Thrust of 196 N along a motor shaft tries to pull the rear bearing's 47 mm outer ring forward out of its seat, and this part must stop it. Measured from the ring's front face, which is flat between 40 and 45.8 mm diameter, the surrounding 58 mm boss lies 0.2 mm further back and has three M3 threads on a 55 mm circle, 120° apart, each in a 7 mm lobe that bulges from the boss's edge; the inner ring, 28.6 mm across, turns in the middle, and a live circuit board with a 72 mm opening stands around the place. The space is dry and reaches about 100 °C, and 30,000 pieces are needed a year.

A flat ring does the whole job, so it is pierced and blanked in one compound die from 2.5 mm mild steel, then tumbled and zinc plated. It has no top or bottom and cannot be fitted wrongly.

The 41 mm bore puts the plate on the outer ring's flat face, just outside its inner edge, and keeps it 6 mm clear of the turning inner ring. Because the bearing stands proud of the boss, the screws press the plate on the ring first. The outside is 66 mm: that leaves 3.8 mm of steel beyond the 3.4 mm screw holes and 3 mm to the board's opening.

Each screw carries at most 196/3 = 65 N of thrust, little for an M3. The lever from screw circle to ring is only some 6 mm, so 2.5 mm of steel stays stiff.

The model, in FreeCAD:

```python
"""Bearing retainer."""

from math import cos, radians, sin
import FreeCAD as App
import Part
from FreeCAD import Vector

RETAINER_OD = 66
RETAINER_ID = 41
RETAINER_T = 2.5
RETAINER_PCD = 55
M3_CLEAR = 3.4


def polar(r, angle):
    return r * cos(radians(angle)), r * sin(radians(angle))


def ring_of(d, count, start=0):
    return [polar(d / 2, start + 360 / count * k) for k in range(count)]


RETAINER_SCREWS = ring_of(RETAINER_PCD, 3, 90)

retainer = Part.makeCylinder(RETAINER_OD / 2, RETAINER_T)
retainer = retainer.cut(Part.makeCylinder(RETAINER_ID / 2, RETAINER_T))
for x, y in RETAINER_SCREWS:
    retainer = retainer.cut(Part.makeCylinder(M3_CLEAR / 2, RETAINER_T, Vector(x, y, 0)))

result = retainer
Part.show(result)
```
